This plate closes the right flank of a small walking toy dinosaur and carries its motor, two posts and the leg guides. Measure from the motor shaft, x to the tail, z up.

- Gearbox face: 9.4 mm from the centre plane. On it are a collar 7.2 across at (0, 0), a peg 4 across and 2 high at (11, 0), and a strap hook 2.6 x 5 at x = 30 that stands out 1.2.
- Two decks of 2.5 sheet, mid-planes at z = ±12.65, with tabs 8 long at x = -3.5, 20 and 50.5. Screws with 4.6 heads enter their ends at (20, ±12.65) and (50.5, 12.65).
- Posts at (0, 36) and (65, 0): crosses of 2.5 sheet, 10 wide between 9.4 and 11.9 from the centre plane.
- Leg guides with tabs 8 x 2.5 at x = 4 and 65, z = ±18.5.

Stall torque is 39 mN·m. Sheet varies by 0.2 mm. The decks, from x = -16 to 85, should be hidden. We make 20,000 a year, without moulds.

Everything this plate carries meets it square, so it can be one flat profile: 2.5 mm plywood, laser-cut and painted. That thickness fills the posts' 10 mm step.

The collar hole is 7.4 mm and sets the crank axis. The peg sits in a slot 4.6 long and 4.2 high, so it doesn't fight the collar for position. Even if the peg alone stops the motor from turning, it carries only 39 / 11 = 3.5 N at stall.

Deck slots are 8.25 x 2.75 mm and accept the thickest sheet. A 4.6 mm screw head still bridges them. The post and guide sockets must grip, so their ends are 0.08 mm tight on the tabs' cut edges, and small crush nibs steady the faces.

A window 29 x 12 mm clears the strap hook. The outline is the animal's flank and covers both decks. The upper post lies above it, so a lobe 18.5 mm across leaves about 4 mm of wood around that socket.

CAD program (FreeCAD, mm):

```python
"""Right side plate, drawn flat: y here is the brief's z, and the face toward the gearbox is on top, at z = 2.5."""

import FreeCAD as App
import Part
from FreeCAD import Vector

T = 2.5  # plywood, 2.3 to 2.7 as bought
GRIP = 0.08  # interference of a pushed joint, between cut edges, so that any sheet holds
SLIP = 0.25  # every slot is so much wider than the sheet, and the slot of a screwed tab so much longer
NIB_R, NIB_IN = 0.5, 1  # crush nibs steady the sheet in a pushed slot and give way to a thick one
MOTOR_PLAY = 0.3  # of the motor between the decks
GUIDE = (0, 36)  # upper post, on which the forked tops of the front legs slide
HIP = (65, 0)  # rear post
MOTOR_H = 22.5
PEG_X = 11
PEG_D = 4
COLLAR_D = 7.2
SIDE_OUTLINE = [
    [(0, 34.5), (20, 34.5), (35, 33.5), (52, 30.5), (70, 25), (90, 14.5), (96.5, 7), (99.5, -3), (97, -13), (90, -20.5)],
    [(90, -20.5), (80, -22), (70, -26), (61, -28), (52, -27.5), (44.5, -26)],
    [(44.5, -26), (37, -27.5), (29, -28.5), (19, -26.5), (7, -23), (-2, -22), (-10, -20)],
    [(-10, -20), (-19, -10.5), (-24, 3), (-24, 15), (-19.5, 27), (-8, 34.5)],
]
LOBE_D = 18.5
SEAT_PLAY, PEG_FLOAT = 0.2, 0.4  # the TT motor's collars set the crank axis; its peg, in a short slot, takes the torque
WINDOW_X, WINDOW_L, WINDOW_H = 41, 29, 12
BAY_Z = (MOTOR_H + MOTOR_PLAY) / 2
DECK_Z = BAY_Z + T / 2  # middle of each deck above and below the shaft
TAB_L = 8
TABS = (-3.5, 20, 50.5)
STRIP_X = (4, HIP[0])
STRIP_Z = 18.5
POST_SEAT = 10


def draw(runs):
    """A closed outline: a spline through each run of three points or more, straight lines elsewhere."""
    edges = []
    for run, following in zip(runs, runs[1:] + runs[:1]):
        points = [Vector(x, y, 0) for x, y in run]
        if len(points) > 2:
            curve = Part.BSplineCurve()
            curve.interpolate(points)
            edges.append(curve.toShape())
        elif len(points) == 2:
            edges.append(Part.makeLine(*points))
        if run[-1] != following[0]:
            edges.append(Part.makeLine(points[-1], Vector(*following[0], 0)))
    return Part.Wire(edges)


def block(length, width, x=0, y=0):
    """A block as thick as the sheet, centred on x, y."""
    return Part.makeBox(length, width, T, Vector(x - length / 2, y - width / 2, 0))


def add_nibs(places):
    """A pair of crush nibs at each of these places along a slot."""
    return [
        Part.makeCylinder(NIB_R, T, Vector(x, side * ((T - GRIP) / 2 + NIB_R), 0))
        for x in places
        for side in (-1, 1)
    ]


def cut_socket(length):
    """A slot whose ends grip the cut edges of a tab of that length."""
    slot = block(length - GRIP, T + SLIP)
    return slot.cut(add_nibs((NIB_IN - length / 2, length / 2 - NIB_IN)))


def cut_cross(width):
    """A hole that is a push fit on a post's step of that width."""
    socket = cut_socket(width)
    return socket.fuse(socket.rotated(Vector(0, 0, 0), Vector(0, 0, 1), 90))


peg_hole = True

plate = Part.Face(draw(SIDE_OUTLINE)).extrude(Vector(0, 0, T))
lobe = Part.makeCylinder(LOBE_D / 2, T)
lobe.rotate(Vector(0, 0, 0), Vector(0, 0, 1), -90)  # keeps the seam inside the plate
lobe.translate(Vector(*GUIDE, 0))
plate = plate.fuse(lobe).removeSplitter()

holes = [Part.makeCylinder((COLLAR_D + SEAT_PLAY) / 2, T)]
holes += [cut_cross(POST_SEAT).translated(Vector(x, y, 0)) for x, y in (GUIDE, HIP)]
holes.append(block(WINDOW_L, WINDOW_H, WINDOW_X))  # clears the hook of the motor's strap
holes += [block(TAB_L + SLIP, T + SLIP, x, z) for x in TABS for z in (DECK_Z, -DECK_Z)]
holes += [cut_socket(TAB_L).translated(Vector(x, z, 0)) for x in STRIP_X for z in (STRIP_Z, -STRIP_Z)]
if peg_hole:  # takes the locating peg of the TT motor
    r = (PEG_D + SEAT_PLAY) / 2
    left, right = PEG_X - PEG_FLOAT / 2, PEG_X + PEG_FLOAT / 2
    slot = Part.Wire([
        Part.makeLine(Vector(left, -r, 0), Vector(right, -r, 0)),
        Part.Arc(Vector(right, -r, 0), Vector(right + r, 0, 0), Vector(right, r, 0)).toShape(),
        Part.makeLine(Vector(right, r, 0), Vector(left, r, 0)),
        Part.Arc(Vector(left, r, 0), Vector(left - r, 0, 0), Vector(left, -r, 0)).toShape(),
    ])
    holes.append(Part.Face(slot).extrude(Vector(0, 0, T)))

result = plate.cut(holes)
Part.show(result)
```
